- Carries the tyre of a 250 mm drive wheel, and comes off with it when the tyre is worn.
- Datum: wheel axis, z from the tyre's middle.
- Tyre: polyurethane, cast on by a tyre maker; inside 220 mm, z -40 to 40.
- Hub: seat 209.88 mm in diameter from z -24 to 41, where a larger lip begins; stop face at z -24 with six M8 threads on a 191 circle; a 174 mm nose stands out beyond that face.
- It is removed toward -z, over a fixed motor shield that reaches 86.5 mm from the axis. The wheel drive is first taken out and off its drive plate, because the steering motor under that plate and two leg spacers on the shield stand in the way.
- Load: up to 11.6 kN on the tread; 321 N m in an emergency stop.
- Dry floors, 75 rpm. 40 a year.

If the tyre were cast on the hub, each new tyre would mean opening bearings and gears. A separate rim leaves those shut.

It is a turned ring of S355, to which cast polyurethane bonds well over a primer. The shell is only 5 mm thick, 210 to 219.96 mm, because the hub supports it from inside over most of its width. It is 80 mm wide and ends 1 mm short of the hub's lip, so the flange alone sets its place.

The flange is 8 mm thick, from z -32 to -24. Its 175 mm bore passes the hub's nose by half a millimetre and the shield's 86.5 mm reach by 1 mm, which is tight but enough to draw the rim off once the drive plate and the two leg spacers are away.

Six M8 screws in 9 mm holes clamp it. The braking torque is 321/0.0955 = 3.4 kN at their circle, under 600 N a screw, which friction under the flange carries.

The part in CadQuery (millimetres):

```python
"""Wheel rim."""

import cadquery as cq

FREE = {3: 3.4, 4: 4.5, 5: 5.5, 6: 6.6, 8: 9, 10: 11, 12: 13.5, 16: 17.5}
SLIP = 0.04
LEAD_IN = 0.5
WHEEL_W = 80
RIM_D = 220
CORE_D = 210
RIM_BORE = 175
RIM_FLANGE_ZS = (-32, -24)
RIM_PCD = 191

half, (z0, z1) = WHEEL_W / 2, RIM_FLANGE_ZS
rim_r, core_r, bore_r = (RIM_D - SLIP) / 2, CORE_D / 2, RIM_BORE / 2

piece = (
    cq.Workplane("XZ")
    .polyline([
        (core_r + LEAD_IN, -half),
        (rim_r - 1, -half),
        (rim_r, -half + 1),
        (rim_r, half - 1),
        (rim_r - 1, half),
        (core_r + 1, half),
        (core_r, half - 1),
        (core_r, z1),
        (bore_r + LEAD_IN, z1),
        (bore_r, z1 - LEAD_IN),
        (bore_r, z0),
        (core_r, z0),
        (core_r, -half + LEAD_IN),
    ])
    .close()
    .revolve(360, (0, 0, 0), (0, 1, 0))
)

holes = (
    cq.Workplane("XY", origin=(0, 0, z0))
    .polarArray(RIM_PCD / 2, 0, 360, 6)
    .circle(FREE[8] / 2)
    .extrude(z1 - z0)
)

result = piece.cut(holes)
```
